At the foot of a wafer cassette, this member holds the two side plates apart and gives the loader's guides two edges 15 mm apart, 6 to 9 mm above the seat. The plates' inner faces are 264 mm apart; each has a groove 1 mm deep from 5.7 to 9.3 mm above the seat and, below it, a pocket 20 mm wide and 10 deep with its roof at 6 mm, where two M3 x 6 screws with 1.65 mm heads enter from below, 5 mm in from the face and 6.5 mm apart. The lowest frame lies at 12.5 mm, nothing may touch the seat, and a hand may press down with 100 N at mid-span. Yearly need: 2,400, washed regularly in water.

One constant section suits a sawn 6063 extrusion, with only the ends milled and drilled. The top flange, 15 mm wide and 3 thick, is the guide edge. It ends in 1 mm tongues, 266 mm apart over their ends, which bear on the groove floors and so set the plates' spacing.

Below the flange a 13 mm core runs on into each pocket as a lug 2.5 mm thick and 8.5 long. Its top bears on the pocket roof. The screws keep 3.5 mm of thread, and their heads stay 1.85 mm clear of the seat.

The core is 3 mm thick and brings the height to 6 mm, with the underside 3 mm above the seat. At 100 N the bending moment is 6,600 N·mm and the stress about 82 MPa, less than half the yield strength of 6063-T6, at least 170 MPa. The bar sags 2.2 mm and stays 0.8 mm clear of the seat. A keel below the core, 6 mm wide and 2 deep, would lower the stress to about 70 MPa and the sag to 1.3 mm. But it would leave a gap of only 1 mm, 0.3 less than that sag, and the bar would touch the seat at mid-span under the hand.

The model, in CadQuery:

```python
"""Cross bar. z = 0 is its underside, 3 mm above the seat."""

import cadquery as cq

width = 288
plate_t = 12
inner = width / 2 - plate_t  # the plates' inner faces, 264 apart
profile_r = 0.4  # corners of the extrusions
bar_w = 15
flange_t, core_t, lug_w = 3, 3, 13
bar_h = core_t + flange_t  # a 2 mm keel below would touch the seat under a hand
tongue = 1
lug_l = 8.5
lug_t = 2.5
bar_screw_x = 5
bar_screw_pitch = 6.5
m3_clear = 3.4


def symmetric(half):
    return half + [(-u, v) for u, v in reversed(half)]


bar_section = symmetric([(lug_w / 2, 0), (lug_w / 2, core_t), (bar_w / 2, core_t), (bar_w / 2, bar_h)])

section = cq.Sketch().polygon(bar_section + bar_section[:1]).vertices().fillet(profile_r)
bar = (
    cq.Workplane("YZ")
    .workplane(offset=-(inner + lug_l))
    .placeSketch(section)
    .extrude(2 * (inner + lug_l))
)

# flange cut back to the tongue
flange_cut = (
    cq.Workplane("XY", origin=(0, 0, core_t))
    .pushPoints([(s * (inner + tongue + lug_l / 2), 0) for s in (-1, 1)])
    .rect(lug_l, bar_w)
    .extrude(flange_t)
)

# underside cut back to the lug
underside_cut = (
    cq.Workplane("XY")
    .pushPoints([(s * (inner + lug_l / 2), 0) for s in (-1, 1)])
    .rect(lug_l, bar_w)
    .extrude(core_t - lug_t)
)

screw_holes = (
    cq.Workplane("XY")
    .rarray(2 * (inner + bar_screw_x), bar_screw_pitch, 2, 2)
    .circle(m3_clear / 2)
    .extrude(bar_h)
)

result = bar.cut(flange_cut).cut(underside_cut).cut(screw_holes)
```
